One belt on our ball thrower needs a small idler pressing up on its lower run, and this part holds the idler. It mounts on the outside of a flat 6 mm plastic side plate that has two 4.5 mm holes, 48 mm apart on a level line. Take the rear hole as datum.

The idler turns on an M4 bolt 8 mm forward and 56 mm up. The side plate has a window there, open for at least 6 mm all round the bolt's axis, which takes the bolt's head. The belt's centre plane is 14.5 mm out from the side plate, and the idler comes with its own sleeve to reach it. The belt pushes down on the idler with no more than 10 N. It runs indoors, with some vibration from a wheel at 4,000 rpm. One a year.

The idler's sleeve bridges the distance to the belt, so the bracket can be a flat plate with no bends: 2 mm galvanised sheet, laser cut and tumbled. The zinc saves a coating.

It's an L. The foot is 58 mm long and takes the two screws 48 mm apart, which stops the bracket tilting. A stem 26 mm wide rises to the idler, and the whole is 66 mm high.

The belt's centre is 13.5 mm from the middle of the bracket's sheet, so 10 N bends the stem with 0.135 N m. Across a row of three holes 13.4 mm of sheet remain, and the stress is 15 MPa, so 2 mm is strong enough. The plate has a full grid of 4.2 mm holes at 8 mm pitch, 36 in all, and three of them are used.

The model, in build123d:

```python
"""Idler bracket. x points forward, y up and z out from the side plate, which it touches at z = 0. The rear hole, the datum, is at (-28, 268)."""

from functools import cache
from build123d import *

GRID = 8
BRACKET_T, BRACKET_AT = 2, (-28, 268)
BRACKET_HOLES = [(BRACKET_AT[0] + GRID * i, BRACKET_AT[1] + GRID * k) for k in range(8) for i in range(7 if k < 3 else 3)]


def outline(points, radius=0):
    """A polygon with rounded corners."""
    turning = sum(a[0] * b[1] - b[0] * a[1] for a, b in zip(points, points[1:] + points[:1]))
    with BuildSketch() as shape:
        Polygon(*(points if turning > 0 else points[::-1]), align=None)
        if radius:
            fillet(shape.vertices(), radius)
    return shape.sketch


def pierce(centres, diameter):
    """Round holes in the sketch that is being drawn."""
    with Locations(*centres):
        Circle(diameter / 2, mode=Mode.SUBTRACT)


@cache
def make_idler_bracket():
    (left, low), (right, knee), (stem, top) = BRACKET_HOLES[0], BRACKET_HOLES[20], BRACKET_HOLES[-1]
    edge = 5
    with BuildPart() as bracket:
        with BuildSketch():
            add(outline([(left - edge, low - edge), (right + edge, low - edge), (right + edge, knee + edge), (stem + edge, knee + edge),
                         (stem + edge, top + edge), (left - edge, top + edge)], 2))
            pierce(BRACKET_HOLES, 4.2)
        extrude(amount=BRACKET_T)
    return bracket.part


result = make_idler_bracket()
```
